At each end of a positioning stage, two sealing strips and a domed cover have to be held down on an end cap 11.5 mm thick and 95 wide. Measured from the cap's flat top, on the stage's centreline, the strips are 0.1 mm thick and 17 wide, centred at ±29 mm, with an M3 thread under the middle of each, 3 mm from the cap's outer face. The strips' ends are forked round the screws. The flat top begins 25.7 mm from the centreline, and the strips overhang it further in. The cover between them has a 20.2 mm radius about a point 13.3 mm below the top. A customer's plate may pass 10.3 mm above the top. Strips must be released and reset in service. The yearly number is 1,600.

One bridge can hold all three pieces with two screws, where separate clamps would need more parts and leave the cover loose. I cut it from 1.5 mm C45 sheet and bend it.

The middle is an arch that fits the cover's 20.2 mm radius. Its top comes 8.4 mm above the cap, 1.9 mm under the customer's plate. At 40 degrees either side the arch runs off straight and turns through a bend of 2.5 mm inside radius into a flat. Each flat begins about 17 mm from the centreline and ends at 43 mm, so it covers the whole strip, which lies between 20.5 and 37.5 mm, and grips the outer 11.8 mm of it, which the cap backs.

The band is 6 mm wide, which brings it flush with the cap's outer face and leaves 1.3 mm beside each 3.4 mm screw hole. If the arch met the cover just as the flats met the strips, the screws would put no load on the cover. The free clamp therefore has its flats 0.25 mm higher against the arch, so that they stand that far off the strips until the screws draw the arch onto the cover. Steel lets so narrow a band keep pressing: about 0.1 mm of this springs back, and the rest stays as a slight bend beside the screw heads from the first tightening.

CAD program (OpenSCAD, mm):

```openscad
// Strip clamp. Its flats press both strips and its arch presses the cover onto an end cap.
//
// Drawn free. y runs across the stage from its centreline; z = 0 is the underside of the flats, which the screws bring to 0.1 above the cap's flat top.

$fn = 192;
eps = 0.01;

AXIS_Z = 23.7;  // centre of the cover's radius, above the stage's mounting face
DECK_Z = 37;  // the cap's flat top, on which the strips lie, above the same face
TRACK_Y = 29;  // middle of each strip, and its screw
CLEARANCE = 3.4;  // hole for an M3 screw
DOME_R = 20.2;
STRIP_T = 0.1;
CLAMP_L = 86;
CLAMP_W = 6;
CLAMP_T = 1.5;
CLAMP_BEND_R = 2.5;
CLAMP_ANGLE = 40;
CLAMP_PRELOAD = 0.25;  // the flats stand so far off the strips until the screws draw the arch onto the cover

// The clamp's middle line: (y, z above the clamp's underside)
arch = DOME_R + CLAMP_T / 2;
arch_z = AXIS_Z - DECK_Z - STRIP_T - CLAMP_PRELOAD;
spring = [arch * sin(CLAMP_ANGLE), arch_z + arch * cos(CLAMP_ANGLE)];  // where the arch begins
knee = [spring[0] + (spring[1] - CLAMP_T / 2) / tan(CLAMP_ANGLE), CLAMP_T / 2];
bend = CLAMP_BEND_R + CLAMP_T / 2;
bend_y = knee[0] + bend * tan(CLAMP_ANGLE / 2);
bend_z = knee[1] + bend;

function arc(centre, r, from, to) =
    let (n = ceil($fn * abs(to - from) / 360))
    [for (i = [0:n]) let (a = from + (to - from) * i / n) centre + r * [cos(a), sin(a)]];

// One face of the clamp, from end to end, at a height off the middle line
function face(off) = concat(
    [[CLAMP_L / 2, CLAMP_T / 2 + off]],
    arc([bend_y, bend_z], bend - off, 270, 270 - CLAMP_ANGLE),
    arc([0, arch_z], arch + off, 90 - CLAMP_ANGLE, 90 + CLAMP_ANGLE),
    arc([-bend_y, bend_z], bend - off, 270 + CLAMP_ANGLE, 270),
    [[-CLAMP_L / 2, CLAMP_T / 2 + off]]
);

function reversed(points) = [for (i = [len(points) - 1:-1:0]) points[i]];

module clamp_profile() {
    polygon(concat(face(CLAMP_T / 2), reversed(face(-CLAMP_T / 2))));
}

module clamp() {
    difference() {
        rotate([90, 0, 90])
            linear_extrude(CLAMP_W, center = true)
                clamp_profile();
        for (y = [-TRACK_Y, TRACK_Y])
            translate([0, y, -eps])
                cylinder(d = CLEARANCE, h = CLAMP_T + 2 * eps);
    }
}

clamp();
```
